- Houses a sensor board on a robot's rotating column, close to servo motor leads, whose interference must stay out.
- Datum: midway between two M6 threads, at y = ±30, in a machined seat facing up. The seat reaches from x = -15 to 34 and from y = -46 to 46 mm. Beyond x = 34 the casting stands higher; past the other three sides it lies lower, and the box may overhang.
- Board: 50 x 132 mm, 1.6 thick, with four holes on 40 x 122 mm for 2.9 mm tapping screws. Allow 60 mm above it for parts and wiring.
- Cables: two of 5 mm enter at the +y end and two of 8 mm at the other, each in a grommet for a 12 mm hole in a 3 mm wall.
- The board must be reachable from above with the box in place.
- Moves with the arm; spatter nearby.
- We need 40 a year.

Forty a year won't pay for a mould, and the box needs posts, ports and thin walls together. Printing in PA12 powder makes them in one piece. Nylon doesn't screen, so a conductive paint does that.

The box is 64 x 166 x 80 mm, with 3 mm walls to suit the grommets and a 4 mm floor. Two M6 screws hold it from inside, under the board. Washer and head rise to about 9 mm, so the board stands 12 mm up, on posts. Above it about 66 mm remains.

The four ports are 55 mm up, so the cables enter over the board. Four corner posts run the full height and take a lid's tapping screws. They stand beyond the board's ends, which makes the box 166 mm long. The holes for board and lid are 2.3 mm, for thread-forming screws.

The part in OpenSCAD (millimetres):

```openscad
// Resolver box.
// Its conductive paint screens the board.

$fn = 96;
eps = 0.01;

clear_6 = 6.6;

w = 64;
length = 166;
h = 80;
wall = 3;
end = 10;
floor_z = 4;
board_holes = [40, 122];
board_z = 12;
screws = [[0, 30], [0, -30]];

screw_hole = 2.3;
screw_depth = 10;
box_lid_screws = corners(w - 16, length - end);
box_ports = [[-8, 55], [8, 55]];
port = 12;

function corners(w, h) = [for (i = [-1, 1], j = [-1, 1]) [i * w / 2, j * h / 2]];

module at(points) {
    for (p = points) translate(p) children();
}

module rounded_rectangle(w, h, r) {
    offset(r = r) square([w - 2 * r, h - 2 * r], center = true);
}

module shell() {
    difference() {
        linear_extrude(h) rounded_rectangle(w, length, 6);
        translate([0, 0, floor_z])
            linear_extrude(h) rounded_rectangle(w - 2 * wall, length - 2 * wall, 3);
    }
}

module resolver_box() {
    difference() {
        union() {
            shell();
            at(box_lid_screws)
                linear_extrude(h) square([12, end - 1], center = true);
            at(corners(board_holes[0], board_holes[1]))
                cylinder(d = 7, h = board_z);
        }
        at(corners(board_holes[0], board_holes[1]))
            translate([0, 0, board_z - screw_depth])
                cylinder(d = screw_hole, h = screw_depth + eps);
        at(box_lid_screws)
            translate([0, 0, h - screw_depth])
                cylinder(d = screw_hole, h = screw_depth + eps);
        at(screws)
            translate([0, 0, -eps])
                cylinder(d = clear_6, h = floor_z + 2 * eps);
        rotate([90, 0, 0])
            at(box_ports)
                cylinder(d = port, h = length + 2 * eps, center = true);
    }
}

resolver_box();
```
